Steady the free end of a gearmotor under a drone's deck. Datum: the motor's axis, at the rear end of its can.

- Motor can: 33 mm in diameter, running 47 mm forward to a gearbox that is already held firmly. Cooling slots from 27 to 37 mm forward must stay open.
- Encoder: 32 mm in diameter, 17 mm long, behind the can. Its lead leaves at the rear.
- Deck: flat, 3 mm thick, 21 mm above the axis. It can be drilled to suit.
- The deck bends in hard landings and must not force the motor out of line.
- Ground: 45 mm below the axis; keep 20 mm clear.
- Room to the rear: 50 mm.
- Load: 0.23 kg of motor at 4.5 g, about 10 N.
- Splashes. 80 a year.

Since the gearbox end is fixed, a second rigid hold would fight it whenever the deck bends. The cradle therefore never touches the can: its 37 mm bore leaves 2 mm all round for a strip of 3 mm foam, squeezed by a third.

The bore sits in a plate 12 mm thick, from 8 to 20 mm forward, clear of the cooling slots. The plate reaches 21 mm below the axis, 24 mm off the ground.

Two gussets, 9 mm wide, run back along the deck beside the encoder and stop the plate from rocking. They drop from 24 mm deep at the plate to 8 mm at the tip, and leave the rear open for the lead. Four holes for heat-set inserts, two in the plate and two near the gussets' tips, spread the fixing over 33 mm.

It is printed in ASA, lying on its plate, with the bore upright and the gussets rising from it.

CAD program (CadQuery, mm):

```python
"""Motor cradle. x points forward and z up; the origin lies 50 mm behind the can's rear end and 7 mm above the motor's axis."""

import cadquery as cq

AXLE_Z = 52
DECK_Z = 66
INSERT_D = 4
INSERT_HOLE = 7
DRIVE_W = 56
DRIVE_H = 42
DRIVE_TOP = DECK_Z - AXLE_Z
GEAR_DROP = 7
CAN_D = 33
CRADLE_GAP = 2
CRADLE_FROM, CRADLE_T, CRADLE_TIP, GUSSET_W, GUSSET_TIP_H, GUSSET_H = 58, 12, 26, 9, 8, 24
CRADLE_SCREWS = [(64, 23.5), (64, -23.5), (31, 23.5), (31, -23.5)]


part = (
    cq.Workplane("YZ", origin=(CRADLE_FROM, 0, 0))
    .center(0, DRIVE_TOP - DRIVE_H / 2)
    .rect(DRIVE_W, DRIVE_H)
    .extrude(CRADLE_T)
    .edges("|X and <Z")
    .fillet(3)
    .copyWorkplane(cq.Workplane("YZ", origin=(CRADLE_FROM, 0, -GEAR_DROP)))
    .circle(CAN_D / 2 + CRADLE_GAP)
    .cutThruAll()
)

for y in (DRIVE_W / 2, GUSSET_W - DRIVE_W / 2):
    gusset = (
        cq.Workplane("XZ", origin=(0, y, 0))
        .moveTo(CRADLE_FROM, DRIVE_TOP - GUSSET_H)
        .lineTo(CRADLE_FROM, DRIVE_TOP)
        .lineTo(CRADLE_TIP, DRIVE_TOP)
        .lineTo(CRADLE_TIP, DRIVE_TOP - GUSSET_TIP_H)
        .lineTo(CRADLE_FROM - GUSSET_H + GUSSET_TIP_H, DRIVE_TOP - GUSSET_TIP_H)
        .radiusArc((CRADLE_FROM, DRIVE_TOP - GUSSET_H), GUSSET_H - GUSSET_TIP_H + 2)
        .close()
        .extrude(GUSSET_W)
    )
    part = part.union(gusset)

result = (
    part.copyWorkplane(cq.Workplane("XY", origin=(0, 0, DRIVE_TOP)))
    .pushPoints(CRADLE_SCREWS)
    .hole(INSERT_D, INSERT_HOLE - 0.5)
)
```
